This flat deck joins four arms from below on a small four-rotor aircraft, carries its battery and spreads the battery's current; 20,000 are needed a year. From the deck's centre, with y forward, the arms lie at 45, 135, 225 and 315 degrees, each held by two M2.5 screws 55.5 mm out along the arm's line and 11.2 mm to either side of it; the battery, 39 mm wide and 106 mm long, lies centrally along y under a strap of 20 × 1.2 mm that runs straight down its flanks; two small electronic units, 22 mm wide and 13 mm long, sit at y = 64.5 and 82 mm, and a strapped payload of 0.25 kg stands at y = −71.5 mm. Each arm pulls outward with 28 N, and 48 A at 11.1 V comes in, of which 12 A leaves at each arm, outdoors in dry weather.

The deck must be stiff, insulate, and carry heavy current, so it is a circuit board: FR4 with copper on both faces, etched and routed. At 1.6 mm thick, 28 N over two screws presses on the holes with 14 / (2.5 × 1.6) = 3.5 MPa. The sloping edges across the arms lie at radius 61.7 mm, which leaves 4.8 mm of laminate beyond each 2.7 mm hole.

Two slots of 3 × 23 mm start exactly at the battery's flanks, so the strap pulls straight down. Tabs 56 mm wide reach y = ±90 mm: the front one holds both electronic units, the last of which ends at 88.5 mm, and the rear one leaves 37 mm behind the battery. Each tab has two slots of 3.5 × 30 mm, and the rear pair takes the payload's strap. The other windows and slots take out weight.

CAD program (CadQuery, mm):

```python
"""Bottom plate."""

import math
import cadquery as cq

ARM_ANGLES = (45, 135, 225, 315)
PLATE_T = 1.6
OUTER_SCREWS = [(55.5, 11.2), (55.5, -11.2)]
FRAME_HOLE = 2.7
PLATE_CORNER_R = 61.7
TAB_END, TAB_HALF, TAB_CHAMFER, RIGHT_EDGE, LEFT_EDGE = 90, 28, 5, 58, -60
BOTTOM_WINDOW, END_WINDOW_Y, SIDE_WINDOW_X = (32, 12, 3), 46, (-47, 42)
ARM_OPENING_R, ARM_OPENING = 50, (12.5, 9.5, 1.5)
SLOT_W, MIDDLE_SLOTS = 3, [(-9, 28), (0, 38), (9, 28)]  # x, length
STRAP_SLOT_L = 23  # one beside each flank of the battery
TAB_SLOT_AT, TAB_SLOT = (17, 70), (30, 3.5)
BATTERY = (39, 106, 25)


def both_sides(points):
    """A closed outline from its half on +y."""
    return [(x, -y) for x, y in points] + points[::-1]


def rounded_window(length, width, radius):
    """A cutter for a window with rounded corners."""
    return cq.Workplane("XY").rect(length, width).extrude(PLATE_T).edges("|Z").fillet(radius)


def bottom_plate(thickness):
    diagonal = PLATE_CORNER_R * math.sqrt(2)
    half = [(LEFT_EDGE, diagonal + LEFT_EDGE), (-TAB_HALF, diagonal - TAB_HALF), (-TAB_HALF, TAB_END - TAB_CHAMFER), (TAB_CHAMFER - TAB_HALF, TAB_END),
            (TAB_HALF - TAB_CHAMFER, TAB_END), (TAB_HALF, TAB_END - TAB_CHAMFER), (TAB_HALF, diagonal - TAB_HALF), (RIGHT_EDGE, diagonal - RIGHT_EDGE)]
    plate = cq.Workplane("XY").polyline(both_sides(half)).close().extrude(thickness)
    for corner, radius in zip(half, (26, 8, 2, 2, 2, 2, 8, 6)):
        plate = (
            plate.edges("|Z")
            .filter(lambda e: math.dist((e.Center().x, abs(e.Center().y)), corner) < 0.01)
            .fillet(radius)
        )

    window = rounded_window(*BOTTOM_WINDOW)
    side_window = window.rotate((0, 0, 0), (0, 0, 1), 90)
    arm_opening = rounded_window(*ARM_OPENING)
    plate = (
        plate
        .cut(cq.Workplane("XY").pushPoints([(0, END_WINDOW_Y), (0, -END_WINDOW_Y)])
             .eachpoint(lambda loc: window.val().moved(loc)))
        .cut(cq.Workplane("XY").pushPoints([(x, 0) for x in SIDE_WINDOW_X])
             .eachpoint(lambda loc: side_window.val().moved(loc)))
        .cut(cq.Workplane("XY").polarArray(ARM_OPENING_R, ARM_ANGLES[0], 360, 4)
             .eachpoint(lambda loc: arm_opening.val().moved(loc)))
    )

    for x, length in MIDDLE_SLOTS:
        plate = plate.pushPoints([(x, 0)]).slot2D(length, SLOT_W, 90).cutThruAll()
    return (
        plate
        .rarray(BATTERY[0] + SLOT_W, 1, 2, 1).slot2D(STRAP_SLOT_L, SLOT_W, 90).cutThruAll()
        .rarray(2 * TAB_SLOT_AT[0], 2 * TAB_SLOT_AT[1], 2, 2).slot2D(*TAB_SLOT, 90).cutThruAll()
    )


def on_arms(points):
    """Points of one arm, on all four."""
    turns = [(math.cos(math.radians(angle)), math.sin(math.radians(angle))) for angle in ARM_ANGLES]
    return [(x * c - y * s, x * s + y * c) for c, s in turns for x, y in points]


thickness = PLATE_T
holes = on_arms(OUTER_SCREWS)
d = FRAME_HOLE

result = bottom_plate(thickness).pushPoints(holes).circle(d / 2).cutThruAll()
```
